- Clear front of a food bin in a squirrel feeder: shows the level, holds back nuts and seed, and lets seed out at the foot.
- Datum: middle of the lower edge, on the bin's floor; z up.
- It runs in two facing grooves, 3 mm wide and 4 mm deep, in wooden faces 92.5 mm apart. They are open at the top.
- A wooden rail crosses just in front of it, with its top at z = 111. An animal leans over this rail, so no thin edge may stand above it.
- In front of the pane, 120 mm of ledge and platform catch what runs out. Seed heaps at about 30°.
- The owner takes the pane out upward without tools, to wash it.
- Food weighs about 0.7 kg a litre and stands up to the rail's top.
- Temperature: -20 to 40 °C, in sun and rain.
- 10,000 a year.

Clear acrylic sheet, 2 mm thick, goes easily into a 3 mm groove and does not splinter like glass. Even if the food pressed like a liquid, 0.76 kPa at the foot would bow the pane by only about 0.4 mm.

- Width: 99 mm between groove floors 100.5 mm apart leaves 1.5 mm of play. The sheet grows about 0.4 mm over the temperature range. Pushed fully to one side, it still stands 2.5 mm in the other groove.
- Height: 111 mm, level with the rail.
- Feed opening: 46 mm wide and 25 mm high, open at the bottom. The heap runs 25 / tan 30° = 43 mm forward and then blocks the flow, well within the ledge and platform. A finger in the opening can also lift the pane.
- Corners: the opening's upper corners have a 12 mm radius, as a sharp notch would start a crack. The corners along the bottom and top edges are rounded 1 mm.

All cuts go straight through, so each pane is laser cut from masked sheet in one operation.

The model, in CadQuery:

```python
"""Pane. Lies flat. Origin: middle of the lower edge, in the feed opening."""

import cadquery as cq

BOARD = 15
WIDTH = 230
FLOOR_L = WIDTH - 2 * BOARD
BIN_W = (FLOOR_L - BOARD) / 2
RAIL_TOP = 126
GROOVE_DEPTH = 4
PANE_T = 2
PANE_PLAY = 1.5
PANE_W = BIN_W + 2 * GROOVE_DEPTH - PANE_PLAY
PANE_H = RAIL_TOP - BOARD
PANE_R = 1
FEED_W, FEED_H, FEED_R = 46, 25, 12

feed = (
    cq.Workplane("XY")
    .rect(FEED_W, 2 * FEED_H)
    .extrude(PANE_T)
    .edges("|Z")
    .fillet(FEED_R)
)

pane = (
    cq.Workplane("XY")
    .box(PANE_W, PANE_H, PANE_T, centered=(True, False, False))
    .cut(feed)
    .edges("|Z")
    .edges("<Y or >Y")
    .fillet(PANE_R)
)

result = pane
```
